Each column of a router's gantry stands on two linear guide blocks through this part, one on the left and one on the right. Measure from the column plate's inner face toward the bed, from midway between the blocks, and up from their tops. The blocks are 44 mm wide and 77.5 mm long, centred 29 mm from the plate and 250 mm apart, each with M5 threads on 32 x 36 mm. A block can see 5 kN up or down. Oil lines drop to the rail at the midpoint. A proximity switch sits on the front end, with M3 screws 15 and 26 mm from the plate. With the gantry on its rubber stop, a steel dog on the bed begins 179.5 mm ahead of the midpoint, 48 to 58 mm from the plate and 1 to 21 mm up; the rubber can give 10 mm more. Make 600 a year.

The shoe is welded to the column, and its underside must then be flat for the blocks. It is laser-cut from S235 plate and milled to 15 mm after welding. The cutter can't reach into the weld, so a heel 6.5 mm wide and 5 mm deep stays beside the column plate, 0.5 mm clear of the blocks.

At 5 kN, bending beside the heel is 5000 x 22/(78 x 15²/6) = 38 MPa.

It is 354 mm long, which leaves room for the switch's M3 threads in its end. A 7 x 15 mm notch in the corner lets the shoe run past the dog when the rubber squeezes. Both ends have notch and threads, so one part serves left and right. Eight 5.5 mm holes take the block screws, and a 14 mm hole passes the oil lines.

The model, in build123d:

```python
"""Column shoe. Stands on two guide blocks; x = 0 is the edge that is welded to the web. Either end takes a home switch."""

from build123d import *

LEFT, RIGHT = SIDES = (-1, 1)
X, Y, Z = Vector(1, 0, 0), Vector(0, 1, 0), Vector(0, 0, 1)
PITCH = {3: 0.5, 4: 0.7, 5: 0.8, 6: 1.0, 8: 1.25, 12: 1.75, 16: 2.0}
CLEAR = {3: 3.4, 4: 4.5, 5: 5.5, 6: 6.6, 8: 9.0, 12: 13.5}
BED_HALF = 695
BLOCK_HOLES = (32, 36)
Y_RAIL_X = 724
COLUMN_X = 753
SHOE_W = 51
SHOE_L = 354
SHOE_T = 15
Y_BLOCK_SPAN = 250
SHOE_HEEL = (6.5, 5)  # what the cutter leaves beside the web
SWITCH = (36, 18, 18)
SWITCH_HOLES = [(2, 0), (13, 0)]
SWITCH_GAP = 2
HOME_DOG = (10, 20, 20)
SHOE_NOTCH = (7, 15)
SWITCH_REACH = SWITCH_GAP + SWITCH[0] / 2
Y_SWITCH_U = BED_HALF + HOME_DOG[0] + SWITCH_REACH - COLUMN_X
OIL_HOLE = 14


def on(point, out=Z, along=None):
    """A place on a face: its z points out of the work."""
    return Location(Plane(origin=point, x_dir=along, z_dir=out))


def spots(points, z=0):
    return [Pos(x, y, z) for x, y in points]


def grid(w, h, x=0, y=0):
    return [(x + i * w / 2, y + j * h / 2) for i in SIDES for j in SIDES]


def row(count, pitch):
    return [(k - (count - 1) / 2) * pitch for k in range(count)]


def under(frames, places, lift=0):
    """Each of the places in each of the frames, raised along its own z."""
    return [frame * place * Pos(0, 0, lift) for frame in frames for place in places]


def block(x0, x1, y0, y1, z0, z1, mode=Mode.ADD):
    with Locations(((x0 + x1) / 2, (y0 + y1) / 2, (z0 + z1) / 2)):
        Box(abs(x1 - x0), abs(y1 - y0), abs(z1 - z0), mode=mode)


def bore(places, d, depth):
    with Locations(*places):
        Cylinder(d / 2, depth, align=(Align.CENTER, Align.CENTER, Align.MAX), mode=Mode.SUBTRACT)


def tap_blind(places, m, depth):
    """A thread of that depth, in a core hole that runs three pitches further."""
    bore(places, m, depth)
    bore(places, core_drill(m), depth + 3 * PITCH[m])


def core_drill(m):
    return round(m - PITCH[m], 1)


def shoe_holes():
    return spots([p for y in row(2, Y_BLOCK_SPAN) for p in grid(*BLOCK_HOLES, Y_RAIL_X - COLUMN_X, y)], SHOE_T)


def shoe_switch_at(end):
    return on((Y_SWITCH_U, end * SHOE_L / 2, SHOE_T / 2), Y * end, X)


with BuildPart() as part:
    block(-SHOE_W, 0, -SHOE_L / 2, SHOE_L / 2, 0, SHOE_T)
    block(-SHOE_HEEL[0], 0, -SHOE_L / 2, SHOE_L / 2, -SHOE_HEEL[1], 0)
    for end in SIDES:
        block(-SHOE_W, SHOE_NOTCH[0] - SHOE_W, end * (SHOE_L / 2 - SHOE_NOTCH[1]), end * SHOE_L / 2, 0, SHOE_T, Mode.SUBTRACT)  # room for the home dog
        tap_blind(under([shoe_switch_at(end)], spots(SWITCH_HOLES)), 3, 9)
    bore(shoe_holes(), CLEAR[5], SHOE_T)
    bore([Pos(Y_RAIL_X - COLUMN_X, 0, SHOE_T)], OIL_HOLE, SHOE_T)

result = part.part
```
